- Bumper rail beside a pallet fork. It keeps rack posts and passers-by off the edges of a stack of glass modules.
- Datum: the middle of the end face of a 60 × 60 mm arm that points sideways from the fork. The rail is carried there and nowhere else.
- The modules' edges lie 269 mm inboard of that face, from 145 to 925 mm ahead of the datum. The fork's tips are 1,495 mm ahead and must be covered too.
- The machine's width limit leaves 200 mm outboard of the face.
- Someone may lean on the free end with 500 N, sideways or down. The rail must not touch the modules then.
- The fork tilts, so the rail is carried at any angle from level to upright.
- 200 a year, used outdoors.

A rail held at one end needs stiffness for little weight, so this is a hollow section: 40 × 60 × 3 mm in mild steel S235, sawn to 1,634 mm, closed with a 3 mm cap at each end and welded to the arm.

Over its caps it runs from 35 mm behind the datum, which covers the arm's whole end, to 1,605 mm ahead, 110 mm past the fork's tips. From the arm's front edge 1,575 mm stand free.

Leaning with 500 N gives 790 N m. Sideways, across the 40 mm depth, that is 117 MPa and bends the end by 23 mm, small against the 269 mm to the glass. Downward, across the 60 mm, it is 93 MPa. Both are well below 235.

The section's 40 mm lie across the machine, so the rail takes only 40 of the 200 mm of width. The taller side gives a posts-and-people face 60 mm high. It weighs about 7 kg.

A plain sawn tube would point a bare 3 mm edge at passers-by, and rain would get in and rust the inside. So each end has a 3 mm steel cap, 40 × 60 mm with rounded corners, welded on all round and ground smooth. The caps go on before the rail is welded to the arm, whose rear edge lies only 2 mm from the rear cap's seam.

The model, in CadQuery:

```python
"""Side guard.

The origin is the middle of the section at the free front end. z runs back along the rail, x across the machine and y up with the fork level.
The datum, the middle of the arm's end face, lies at z = 1605, on the face at x = -20 or 20, depending on the side of the machine.
GUARD_X, the places of its two ends, gives its length. It has no holes.
"""

import cadquery as cq

GUARD_X = (-1790, -150)
w, h, wall, length = 40, 60, 3, GUARD_X[1] - GUARD_X[0]

tube = cq.Workplane("XY").rect(w, h).extrude(length).edges("|Z").fillet(2 * wall)

# welded caps, within the rail's length: the tube is sawn shorter by both
hollow = (
    cq.Workplane("XY")
    .workplane(offset=wall)
    .rect(w - 2 * wall, h - 2 * wall)
    .extrude(length - 2 * wall)
    .edges("|Z")
    .fillet(wall)
)

result = tube.cut(hollow)
```
